- Joins the knee drive of a walking robot to the box of its left shin.
- Datum: knee axis at the leg's middle; x outward, y back, z up, in mm.
- Drive holder: underside z = -35, M4 threads at x 15.95 and 25.25, y ±25.5.
- Idler plate: on x = -27.25, four M2.5 screws at z = -37.8, y ±12 and ±19.
- Shin side plates: inner faces x = -26 and 21, tops at z = -41, M3 screws at y -7 and 6, z = -46.
- Front plate: 4 mm thick, rear face y = -28.5, M4 screws at x -10.3 and 2, z = -37.5. Outward of x = 9 it ends at z = -41.
- Ankle drive below: top at z = -53.
- A plug above ends at x -25 to -19, z = -34, and must not work loose. Its 4 mm lead leaves it sideways, toward +x, then goes down and then forward.
- Knee torque 36 N m peak. At 130° of bend a stop at x 26 to 35 meets the back, y = 30.5.
- 60 a year.

Screws enter this part from below, the front and both sides, so I mill it from one block of 6061.

A 6 mm plate lies under the holder, with four M4 screws countersunk from below. If they took the whole 36 N m, each pair would pull 36 / 0.051 = 710 N. A tongue 10 mm deep hangs between the side plates and takes their M3 screws; it stays 2 mm above the ankle drive.

The front M4 threads lie 2.5 mm below the plate's top, which would leave 0.5 mm of metal over them. A 3 mm upstand behind the front plate thickens that edge.

The lead passes a window of 25.5 × 20 mm. Below the plate the tongue is open to the front, so the lead can turn forward. Beside the window the plate stays solid, 1 mm under the plug, and keeps it in.

The back edge is the knee's stop face. At peak torque it takes about 36 / 0.038 = 950 N, straight into the plate's edge.

The model, in CadQuery:

```python
"""Left shin adapter. Here z is counted from the ground, so the knee axis lies at z = 253."""

import cadquery as cq

KNEE_Z = 253
CLEARANCE = {2: 2.4, 2.5: 2.9, 3: 3.4, 4: 4.5, 5: 5.5}
PITCH = {2: 0.4, 2.5: 0.45, 3: 0.5, 4: 0.7, 5: 0.8, 10: 1.5}
SUNK_HEAD = 2.24  # ISO 10642, times the thread's diameter
COVER = 1.5
LARGE_WIDTH = 60
LARGE_SPAN = 53 + COVER
MEDIUM_SPAN = 45.5 + COVER

HOLDER_WALL = 3
HOLDER_HALF = 35
HOLDER_SCREWS = [(depth, side * 25.5) for depth in (5, 14.3) for side in (1, -1)]
SHIN_INNER = -26
SHIN_FRONT = -28.5
FRONT_PLATE = 4
SHIN_BACK = 13
SHIN_OUTER = SHIN_INNER + MEDIUM_SPAN
ADAPTER_TOP, ADAPTER_BACK = KNEE_Z - HOLDER_HALF, LARGE_WIDTH / 2 + 0.5
SHIN_TOP = ADAPTER_TOP - 6
TONGUE_Z = 202
KNEE_OUTER = LARGE_SPAN / 2 + HOLDER_WALL
ADAPTER_SCREWS = [(-10.3, 215.5), (2, 215.5)]
TONGUE_SCREWS = [(-7, 207), (6, 207)]
KNEE_PLATE_SCREWS = (-19, -12, 12, 19)


def block(x, y, z):
    return cq.Workplane("XY", origin=(x[0], y[0], z[0])).box(x[1] - x[0], y[1] - y[0], z[1] - z[0], centered=False)


def tapped(body, plane, origin, points, thread, engaged):
    """Blind threads, three pitches deeper than their screws."""
    face = cq.Workplane(plane, origin=origin)
    return body.copyWorkplane(face).pushPoints(points).hole(thread, engaged + 3 * PITCH[thread] + 0.2)


def sunk_holes(body, plane, origin, points, thread, depth):
    face = cq.Workplane(plane, origin=origin)
    return body.copyWorkplane(face).pushPoints(points).cskHole(CLEARANCE[thread], SUNK_HEAD * thread, 90, depth)


inner = -LARGE_SPAN / 2
adapter = (
    block((inner, KNEE_OUTER), (SHIN_FRONT, ADAPTER_BACK), (SHIN_TOP, ADAPTER_TOP))
    .union(block((11, KNEE_OUTER), (SHIN_FRONT - FRONT_PLATE, SHIN_FRONT), (SHIN_TOP, ADAPTER_TOP)))
    .union(block((-18, 9), (SHIN_FRONT, -14), (ADAPTER_TOP, ADAPTER_TOP + 3)))
    .union(block((SHIN_INNER, SHIN_OUTER), (-14, SHIN_BACK), (TONGUE_Z, SHIN_TOP)))
)
for front, top in ((-12, ADAPTER_TOP), (-20, SHIN_TOP)):  # the ankle's lead goes down through it, and forward
    adapter = adapter.cut(block((-15.5, 10), (front, 8), (TONGUE_Z, top)).edges("|Z").fillet(4))

# Points on "YX" are (y, x), and on "ZY" (z, y)
adapter_bolts = [(y, KNEE_OUTER - depth) for depth, y in HOLDER_SCREWS]
knee_plate_screws = [((ADAPTER_TOP + SHIN_TOP) / 2 + 0.2, y) for y in KNEE_PLATE_SCREWS]
adapter = sunk_holes(adapter, "YX", (0, 0, SHIN_TOP), adapter_bolts, 4, ADAPTER_TOP - SHIN_TOP)
adapter = tapped(adapter, "XZ", (0, SHIN_FRONT, 0), ADAPTER_SCREWS, 4, 8)
adapter = tapped(adapter, "ZY", (inner, 0, 0), knee_plate_screws, 2.5, 5)
adapter = tapped(adapter, "ZY", (SHIN_INNER, 0, 0), [(z, y) for y, z in TONGUE_SCREWS], 3, 7)
adapter = tapped(adapter, "YZ", (SHIN_OUTER, 0, 0), TONGUE_SCREWS, 3, 7)

result = adapter
```
